Please design the front guide of a telescoping forehead rest. A polished 4 mm rod slides through it, with a pad on its front end and a 5 mm piston on its rear end, inside a tube.

The tube's front face is the datum. The tube is 11.5 mm across, with an M8 x 0.75 thread 6.2 mm deep. The piston must stop against this part 5.0 mm inside the datum, pushed by a spring of about 1 N. The pad's back comes no closer than 32 mm in front of the datum.

Patients press the pad with 20 N, sometimes on its rim, 14 mm off the axis. A clamp screw in the tube's wall presses on the piston and holds the rod at the chosen length. With the rod fully out, the piston's rear end guides it 25.5 mm behind the datum. The rod must not jam or rattle. It runs dry, near a patient's face. 1,000 a year.

The rim load makes a moment of 20 x 14 = 280 N mm. A longer guide spreads it, so the bush stands 11 mm out of the tube. With the piston's rear 25.5 mm behind the datum the span is 36.5 mm, and the side force is about 8 N.

The bore is 4.1 mm over the full 16 mm, which lets the rod slide without lubricant. It leaves the rod 0.1 mm of play, so it is the clamp screw on the piston that keeps the rod from rattling. While the clamp is loose, the rod can still click in the bore. The threaded end is 5 mm long, and its inner face is the piston's stop. A relief behind the thread lets the shoulder seat fully on the tube.

Outside it has the tube's 11.5 mm, so the joint runs flush. The front edge is rounded to 1.2 mm, as it points at the patient.

It is turned from aluminium and anodised. Thread and bore are cut in one chucking, which keeps the rod in line with the tube.

CAD program (OpenSCAD, mm):

```openscad
// Rest bush.

$fn = 96;

REST_R = 5.75;
BUSH_L = 11;
BUSH_THREAD_L = 5;

// The half section of a turned piece.
module half() {
    polygon(concat(
        [
            [2.05, -BUSH_THREAD_L],
            [4 - 0.5, -BUSH_THREAD_L],
            [4, -BUSH_THREAD_L + 0.5],
            [4, -1.5],
            [3.45, -1.5],
            [3.45, 0],
            [REST_R - 0.2, 0],
            [REST_R, 0.2]
        ],
        // The rounded top edge.
        [for (i = [0 : 24])
            [REST_R - 1.2 + 1.2 * cos(i * 90 / 24),
             BUSH_L - 1.2 + 1.2 * sin(i * 90 / 24)]],
        [
            [2.05 + 0.6, BUSH_L],
            [2.05, BUSH_L - 0.6]
        ]
    ));
}

rotate_extrude() half();
```
